Firefighters lift this lid straight off a drone's roof to change its packs; shut, it keeps out 200 °C air for ten minutes. From the centre of the seat it lands on, it drops into an eight-sided well of 114.6 x 226.6 mm (corners near y ±73 and x ±40) that opens upward by 1° a side, and it presses a foam gasket 2.5 mm wide from 4 to 3 mm round its edge. Latch tubes of 11 mm stand in it at x = ±45, on bonded flanges 2.5 mm thick that reach 10.5 mm inward, 8.5 outward and 10.5 fore and aft of each axis; their 12 mm knobs start 15.2 mm above the seat and need finger room. A 10 mm antenna at y = -75 rises 42 mm above the seat through a 22 mm foam ring, whose top, free at 5 mm, should be pressed to 4. Yearly need: 100.

Cast polyimide aerogel foam with white paint gives a light lid that insulates by its thickness. It is about 15 mm thick at the centre, and 12.5 mm over the latch flanges.

The sides follow the well's 1° flare with 0.3 mm of gap, so the lid frees itself as soon as it rises. Under the edge, a step 3 mm high leaves room for the squeezed gasket. A hollow 4 mm deep, 68 x 176 mm, makes the ceiling that presses the antenna's ring by 1 mm.

The antenna's hole is 14 mm at the roof and flares to 16 mm below, because a lid lifted by hand tilts and would jam on a close hole. Two scoops, 44 mm long with level floors open to the sides, put the knobs 15 mm above the seat with room for fingers. Shallow seats take the latch flanges.

The part in CadQuery (millimetres):

```python
"""Hatch. The seat it lands on lies at z = 111."""

import cadquery as cq

DRAFT = 1
GAP = 0.3  # between castings
HATCH_PLAN, HATCH_CORNER, HATCH_SEAT = ((57, 73), (40, 113)), 5, 111
HATCH_ROWS = [(-116, 123, 128), (-108, 125, 134), (-97, 126, 137), (-65, 126, 134), (-25, 126, 130), (25, 126, 130), (65, 125, 132), (95, 124, 133), (107, 123, 131), (116, 121, 127)]  # y, z at the edge, z of the crown
HATCH_CROWN, HATCH_BLEND = 32, 30
HATCH_HOLLOW = (34, 88, 4)  # half width, half length and depth
SCOOP_FLOOR, SCOOP_X, SCOOP_LENGTH = 126, 37, 44
ANTENNA_Y = -75
ANTENNA_HOLE = (14, 16)  # at the roof and at its flared mouth: the hatch may tilt on its way
LATCH_X = 45
FOAM_SQUEEZED = 3
GASKET_W = 2.5
LATCH_TUBE_D = 11
LATCH_FLANGE = 8.5
LATCH_FLANGE_T = 2.5
CAM_TAIL = (10.5, 4)


def both_sides(half):
    return [*half, *((-u, v) for u, v in reversed(half))]


def octagon(plan):
    (a, b), (c, d) = plan
    return [(a, -b), (a, b), (c, d), (-c, d), (-a, b), (-a, -b), (-c, -d), (c, -d)]


def rounded_outline(points, radius):
    return cq.Sketch().polygon([*points, points[0]]).vertices().fillet(radius).reset()


def drafted(sketch, z, height, taper=DRAFT):
    """A plan raised from z, or hung from it if height is negative, that narrows as it goes."""
    prism = cq.Workplane("XY").placeSketch(sketch).extrude(abs(height), taper=taper)
    if height < 0:
        prism = prism.mirror("XY")
    return prism.translate((0, 0, z))


def pad(x0, x1, y0, y1, radius):
    return rounded_outline([(x0, y0), (x1, y0), (x1, y1), (x0, y1)], radius)


def hatch_well(height):
    """The hatch's sides, carried on upward."""
    return drafted(rounded_outline(octagon(HATCH_PLAN), HATCH_CORNER), HATCH_SEAT, height, -DRAFT)


def hatch_roof():
    """The hatch's top, with its scoops."""
    rows = []
    for y, edge, crown in HATCH_ROWS:
        points = both_sides([(62, HATCH_SEAT - 1), (62, edge), (HATCH_CROWN, crown)])
        row = cq.Wire.makePolygon([cq.Vector(x, y, z) for x, z in points], close=True)
        rows.append(row.fillet2D(HATCH_BLEND, [v for v in row.Vertices() if abs(v.X) < 60]))
    roof = cq.Workplane(obj=cq.Solid.makeLoft(rows))
    for side in (-1, 1):
        scoop = pad(*sorted((side * SCOOP_X, side * 80)), -SCOOP_LENGTH / 2, SCOOP_LENGTH / 2, 12)
        roof = roof.cut(drafted(scoop, SCOOP_FLOOR, 8, -50))
    return roof


def hatch_outline(inset):
    return rounded_outline(octagon(HATCH_PLAN), HATCH_CORNER).wires().offset(-inset, mode="i").reset()


wide, long, deep = HATCH_HOLLOW
hatch = (
    hatch_roof()
    .intersect(hatch_well(30))
    .cut(cq.Workplane("XY").box(200, 300, HATCH_SEAT + FOAM_SQUEEZED, centered=(True, True, False)))
    .union(drafted(hatch_outline(GASKET_W + 2 * GAP), HATCH_SEAT + FOAM_SQUEEZED, -FOAM_SQUEEZED))  # the gasket lies round this
    .cut(drafted(pad(-wide, wide, -long, long, 10), HATCH_SEAT, deep, 10))
)
for x in (LATCH_X, -LATCH_X):
    hatch = hatch.cut(
        cq.Workplane(obj=cq.Solid.makeCone(LATCH_TUBE_D / 2 + 0.6, LATCH_TUBE_D / 2 + 0.1, 27, cq.Vector(x, 0, HATCH_SEAT)))
    )
hatch = hatch.cut(
    cq.Workplane(obj=cq.Solid.makeCone(ANTENNA_HOLE[1] / 2, ANTENNA_HOLE[0] / 2, 22, cq.Vector(0, ANTENNA_Y, HATCH_SEAT + deep)))
)

# seats for the latches' flanges
seat = drafted(
    pad(wide - LATCH_X - 3, LATCH_FLANGE + 3, -CAM_TAIL[0] - GAP, CAM_TAIL[0] + GAP, 2), HATCH_SEAT, LATCH_FLANGE_T
).translate((LATCH_X, 0, 0))
hatch = hatch.cut(seat).cut(seat.rotate((0, 0, 0), (0, 0, 1), 180))

result = hatch
```
